We need the soft running surface for the rollers of a 97 mm mecanum wheel, 720 a year. Nine rollers sit 40 degrees apart, with their axes 39 mm from the axle and skewed 45 degrees to it. Together they must roll like one round wheel. Each tread is carried by a rigid nylon core, 9 mm in diameter and 39 mm long between two 11 mm collars. The wheel body leaves a barrel-shaped space round the core, 10.2 mm in radius at the middle and 7.6 mm at 19.5 mm either side. A single roller may carry 40 N on hard indoor floors, and must grip without marking them.

The wheel's radius sets the crown: 48.5 - 39 = 9.5 mm. Toward its ends a skewed roller lies further from the axle, so the tread must taper to keep the wheel round. I use one arc from 9.5 mm radius at the middle to 6.9 mm at the ends.

Neighbours hand over at 20 degrees, with the contact 18 mm along the tread. The wheel's radius there is 39 cos 20° + 18 sin 45° sin 20° + 7.3 x 0.97 = 48.1 mm, a drop of 0.4 mm. The outer end edges are rounded 0.6 mm.

The material is TPU for grip and wear, moulded directly over the core so that it shrinks tight between the collars and needs no fitting. The mould parts at the crown, the widest section, so both halves draw freely. At 720 a year one small mould is worth having.

CAD program (FreeCAD, mm):

```python
"""Roller tread."""

import FreeCAD as App
import Part
from FreeCAD import Vector

ROLLER_R = 9.5
TREAD_HALF, TREAD_END_R = 19.5, 6.9
CORE_D = 9


def barrel():
    bottom = Vector(TREAD_END_R, 0, -TREAD_HALF)
    top = Vector(TREAD_END_R, 0, TREAD_HALF)
    arc = Part.Arc(bottom, Vector(ROLLER_R, 0, 0), top).toShape()
    ends = Part.makePolygon([top, Vector(0, 0, TREAD_HALF), Vector(0, 0, -TREAD_HALF), bottom])
    return Part.Face(Part.Wire([arc] + ends.Edges))


tread = barrel().revolve(Vector(0, 0, 0), Vector(0, 0, 1), 360)
rims = [e for e in tread.Edges if abs(abs(e.CenterOfMass.z) - TREAD_HALF) < 0.01]
tread = tread.makeFillet(0.6, rims)
tread = tread.cut(Part.makeCylinder(CORE_D / 2, 2 * TREAD_HALF, Vector(0, 0, -TREAD_HALF)))

result = tread
Part.show(result)
```
